- Closes a small helicopter's tail gearbox and carries the tail shaft's outer race.
- Datum: the gearbox's flat rim, on the axis of the 2 mm tail shaft.
- Gearbox: round mouth, 11.6 mm bore, 13.6 mm outside. Two lugs level with the rim, 4 mm wide and 5 mm deep, lie 9 mm either side of the axis.
- Race: 2 x 5 x 2.5 mm, its inner face 1.2 mm outside the rim. A bevel gear's hub, 4.4 mm across, ends in a nose 3.2 mm across that comes to 0.1 mm from it.
- Outside, the pitch slider comes as near as 5 mm to the rim.
- Load: up to 18 N outward along the shaft, with the tail servo stalled. 8,000 rpm.
- The gears run in grease, which must stay in.
- Owners open it to reach the gears. 4,000 a year.

The race must sit true to the shaft every time the cap goes back, so a spigot does the centring and the screws only hold. The spigot is 11.5 mm across in the 11.6 mm bore and 1.5 mm deep.

From a 1 mm flange the wall rises as a cone to the race's seat. That puts the race 1.2 mm outside the rim. The cone is 1.5 to 1.8 mm thick, the other walls 0.8 to 1.2 mm. The cone therefore cools last, beside the seat's mouth, so the seat is gauged there on the first mouldings. A lip 0.8 mm thick behind the race takes the outward load. The whole cap stands 4.5 mm above the rim, inside the slider's 5 mm.

The seat is 4.97 mm for the 5 mm race, a light press that lets it come out again. Two ears match the gearbox's lugs, with 1.8 mm holes for M1.6 screws; each carries 9 N at worst.

It is moulded in PA6-GF30, parted through the flange, with a core that forms the seat. No drilling is needed.

CAD program (FreeCAD, mm):

```python
"""Gearbox cap. The origin is on the gearbox's rim; z points to the rotor."""

import FreeCAD as App
import Part
from FreeCAD import Vector

GLUE = 0.1
RUN = 0.2
SMALL_RACE = (2, 5, 2.5)
BOX_SHOULDER = 7
NIP = 0.03
BOX_D = 13.6
BOX_BORE = 11.6
BOX_RIM = -5.8
LIP = 0.8
EAR_Z = 9
EAR_D = 4
CAP_T = 1
CAP_SCREW_D = 1.6


def turned(*profile):
    """A solid of revolution about z through points (radius, z)."""
    points = [Vector(r, 0, z) for r, z in profile]
    face = Part.Face(Part.makePolygon(points + points[:1]))
    return face.revolve(Vector(0, 0, 0), Vector(0, 0, 1), 360)


NEAR_RACE_Y, SMALL_SEAT, SMALL_LAND = -BOX_SHOULDER, (SMALL_RACE[1] - NIP) / 2, SMALL_RACE[1] / 2 - 0.4
CAP_SEAT = BOX_RIM - NEAR_RACE_Y + SMALL_RACE[2]

plug, mouth = (BOX_BORE - GLUE) / 2, CAP_SEAT - SMALL_RACE[2]
ear_r = EAR_D / 2
outline = Part.Wire([
    Part.LineSegment(Vector(ear_r, -EAR_Z, 0), Vector(ear_r, EAR_Z, 0)).toShape(),
    Part.Arc(Vector(ear_r, EAR_Z, 0), Vector(0, EAR_Z + ear_r, 0), Vector(-ear_r, EAR_Z, 0)).toShape(),
    Part.LineSegment(Vector(-ear_r, EAR_Z, 0), Vector(-ear_r, -EAR_Z, 0)).toShape(),
    Part.Arc(Vector(-ear_r, -EAR_Z, 0), Vector(0, -EAR_Z - ear_r, 0), Vector(ear_r, -EAR_Z, 0)).toShape(),
])
ears = Part.Face(outline).extrude(Vector(0, 0, CAP_T)).cut(Part.makeCylinder(plug, CAP_T))
for y in (-EAR_Z, EAR_Z):
    ears = ears.cut(Part.makeCylinder((CAP_SCREW_D + RUN) / 2, CAP_T, Vector(0, y, 0)))
cap = turned(
    (plug - 0.9, -1.5), (plug, -1.5), (plug, 0), (BOX_D / 2, 0), (BOX_D / 2, CAP_T), (3.7, mouth + 1.3), (3.6, CAP_SEAT + LIP), (SMALL_LAND, CAP_SEAT + LIP),
    (SMALL_LAND, CAP_SEAT), (SMALL_SEAT, CAP_SEAT), (SMALL_SEAT, mouth), (plug - 1, 0.3),
).fuse(ears).removeSplitter()

result = cap
Part.show(result)
```
